Please design the spacer that carries a drone's propeller above its motor. Datum is the motor bell's seat, on the axis, with z upward. The seat is 46 mm across. A 40 mm hub rises 2 mm from its middle, with four M3 threads on a 33 mm circle at 45°; the screws are M3 x 30 with heads 3 mm high.

The propeller sits at z = 29. Its hub is 35 mm across and 5 thick, with a 10 mm bore. On a 23 mm circle it has two M3 screws at 0° and 180° and two 3 mm drive pins at 90° and 270°.

Full power is 69 N of lift and 2.2 N m at 3,500 rpm. Keep it light. Dry, dusty weather; 800 a year.

Everything here must run true about one axis, so I turn a hollow drum from 6061-T6 bar and mill only the holes and windows.

- **Foot:** a 40.05 mm bore centres it on the bell's hub. Four windows, 16 wide and 7 high, take out weight. They sit between the screws, so the wall stays whole beside each one.
- **Wall:** above the foot the inside opens to 43 mm, leaving 1.5 mm of wall in a 46 mm drum.
- **Top:** 7 mm thick, for the propeller's threads and pins. Each pin carries 2.2 N m / 23 mm = 96 N and is pressed into a 2.98 mm hole. A 16 mm recess underneath takes out weight.
- **Pilot:** 9.96 mm across and 4 high, so it stays below the top of the 5 mm hub.
- **Bell screws:** the propeller's hub overlaps them, so their heads sink 3.2 mm.

The top 5 mm steps down to 43 mm outside. The drum is anodised.

CAD program (CadQuery, mm):

```python
"""Propeller adapter."""

import cadquery as cq

CLEAR = {2.5: 2.9, 3: 3.4, 4: 4.5}  # ISO 273 medium
PRESS = 0.02  # the hole for a dowel or a bush is reamed so much under
BELL_HUB_D = 40
BELL_PCD = 33
ADAPTER_D = 46
ADAPTER_H = 29
ADAPTER_TOP_T = 7
ADAPTER_WINDOW, ADAPTER_CBORE, ADAPTER_STEP = (16, 7), (6, 3.2), (43, 5)
ADAPTER_RELIEF, ADAPTER_RELIEF_Z, ADAPTER_RECESS = 43, 8, (16, 5)
PROP_BORE, PILOT_H, PROP_PCD = 10, 4, 23  # propeller seat
PILOT_D = PROP_BORE - 0.04  # anodised, it slips into the propeller's bore

ADAPTER_BORE = BELL_HUB_D + 0.05
ADAPTER_PROFILE = [(0, ADAPTER_H + PILOT_H), (PILOT_D / 2 - 0.5, ADAPTER_H + PILOT_H), (PILOT_D / 2, ADAPTER_H + PILOT_H - 0.5), (PILOT_D / 2, ADAPTER_H),
                   (ADAPTER_STEP[0] / 2 - 0.5, ADAPTER_H), (ADAPTER_STEP[0] / 2, ADAPTER_H - 0.5), (ADAPTER_STEP[0] / 2, ADAPTER_H - ADAPTER_STEP[1]),
                   (ADAPTER_D / 2, ADAPTER_H - ADAPTER_STEP[1]), (ADAPTER_D / 2, 0)]


def make_propeller_adapter():
    drum = (
        cq.Workplane("XZ")
        .polyline([*ADAPTER_PROFILE, (ADAPTER_BORE / 2 + 0.5, 0), (ADAPTER_BORE / 2, 0.5), (ADAPTER_BORE / 2, ADAPTER_RELIEF_Z),
                   (ADAPTER_RELIEF / 2, ADAPTER_RELIEF_Z), (ADAPTER_RELIEF / 2, ADAPTER_H - ADAPTER_TOP_T), (0, ADAPTER_H - ADAPTER_TOP_T)])
        .close()
        .revolve(360, (0, 0), (0, 1))
    )
    recess_d, recess_depth = ADAPTER_RECESS
    recess = cq.Workplane("XY", origin=(0, 0, ADAPTER_H - ADAPTER_TOP_T)).circle(recess_d / 2).extrude(recess_depth)
    window_w, window_h = ADAPTER_WINDOW
    window = cq.Workplane("XY").rect(2 * ADAPTER_D, window_w).extrude(window_h)
    drum = drum.cut(recess).cut(window).cut(window.rotate((0, 0, 0), (0, 0, 1), 90))
    return (
        drum.copyWorkplane(cq.Workplane("XY", origin=(0, 0, ADAPTER_H)))
        .polarArray(BELL_PCD / 2, 45, 360, 4)
        .cboreHole(CLEAR[3], *ADAPTER_CBORE, depth=ADAPTER_TOP_T)
        .polarArray(PROP_PCD / 2, 0, 360, 2)
        .hole(3, ADAPTER_TOP_T)
        .polarArray(PROP_PCD / 2, 90, 360, 2)
        .hole(3 - PRESS, ADAPTER_TOP_T)
    )


result = make_propeller_adapter()
```
